Inside a turning beam, servo wires and a welding lead arch over from a hollow axis and twist by half a turn each way. This part holds the end of the arch still.

- It stands on a 20 mm steel plate with an M10 thread, and is locked there by an M10 nut 4 mm high.
- The wires are tied 188 mm above the plate, the lead 176 mm above it.
- The cables pull sideways with about 20 N, to and fro.
- Wires must not chafe on it.
- 60 needed a year.

A plain rod is enough, and round bar has no edge to chafe a wire. I cut it from 10 mm bright C45, which already has the diameter of an M10 thread, so only the threading remains.

It stands 200 mm above the plate, which leaves 12 mm over the upper tie. Below, 12 mm screws into the plate, and the thread runs on 6 mm above it for the lock nut.

The weakest place is the thread's root at the plate: 20 N x 188 mm = 3.8 N m, or about 70 N/mm² on an 8.2 mm core. The top gives by about half a millimetre. Both ends are chamfered, one to start the thread and the other to spare hands and insulation.

The model, in CadQuery:

```python
"""Loop post."""

import cadquery as cq

LEAD_IN = 0.5
LOOP_POST = (10, 200, 12)


def post_rod(d, free, thread):
    """A rod along z from -thread to free, with a lead-in chamfer at both ends."""
    return (
        cq.Workplane("XY", origin=(0, 0, -thread))
        .circle(d / 2)
        .extrude(thread + free)
        .faces("<Z or >Z")
        .edges()
        .chamfer(LEAD_IN)
    )


result = post_rod(*LOOP_POST)
```
